A bearing of 70 × 86 × 8 locates a robot's wrist sideways, and its inner ring must be held on a trunnion against 910 N. Take the trunnion's end face as zero, positive outward. A boss of 50 diameter stands out from that face, and six screw holes for M4 pass through the trunnion on a 61 circle. A shim ring, 70.2 to 74, lies on the bearing's inner ring and ends level with the face. The space outside is tight. A belt pulley turns there, hollow to 70 diameter from 1.7 outward, with its web at 8.7, and a fixed ring leaves 82.8 free before that. The screws' heads are 4 high. Oil mist at most; 1,500 a year.

The part is a stepped ring of C45 steel, turned from tube, drilled and oiled.

Its bore of 50.1 slips over the boss and centres it. Beside the face the ring is 74.6 across, enough to cover the whole shim, but only for 1.3 of thickness. Beyond that it steps down to 69, so it reaches into the hollow pulley with 0.5 to spare all round, and its lip stays 0.4 short of the pulley's rim. A plain ring of 74.6 would rub there.

At 4 thick overall, the screw heads end at 8, 0.7 under the pulley's web.

The thin lip carries the bearing's thrust. Spread over the step's edge, 910 / (π × 69) = 4.2 N/mm acts about 1.55 out, which bends the lip with 4.2 × 1.55 / (1.3² / 6) = 23 MPa. Six 4.5 holes take the long screws that hold ring and trunnion together.

The part in CadQuery (millimetres):

```python
"""Left retainer."""

import cadquery as cq

LARGE_SLIP = 0.1
RETAINER = 4
CLEARANCE = {3: 3.4, 4: 4.5, 5: 5.5, 6: 6.6, 8: 9, 10: 11}

BORE = 25 + LARGE_SLIP / 2

# the lip holds the bearing's inner ring through the shim
lip = cq.Workplane("XY").circle(34.5).circle(BORE).extrude(RETAINER)
piece = cq.Workplane("XY").circle(37.3).circle(BORE).extrude(1.3).union(lip)
piece = piece.faces(">Z").edges().chamfer(0.3)
piece = piece.faces("<Z").edges(cq.selectors.RadiusNthSelector(0)).chamfer(0.5)

result = (
    piece.faces(">Z")
    .workplane(origin=(0, 0, 0))
    .polarArray(61 / 2, 30, 360, 6)
    .hole(CLEARANCE[4])
)
```
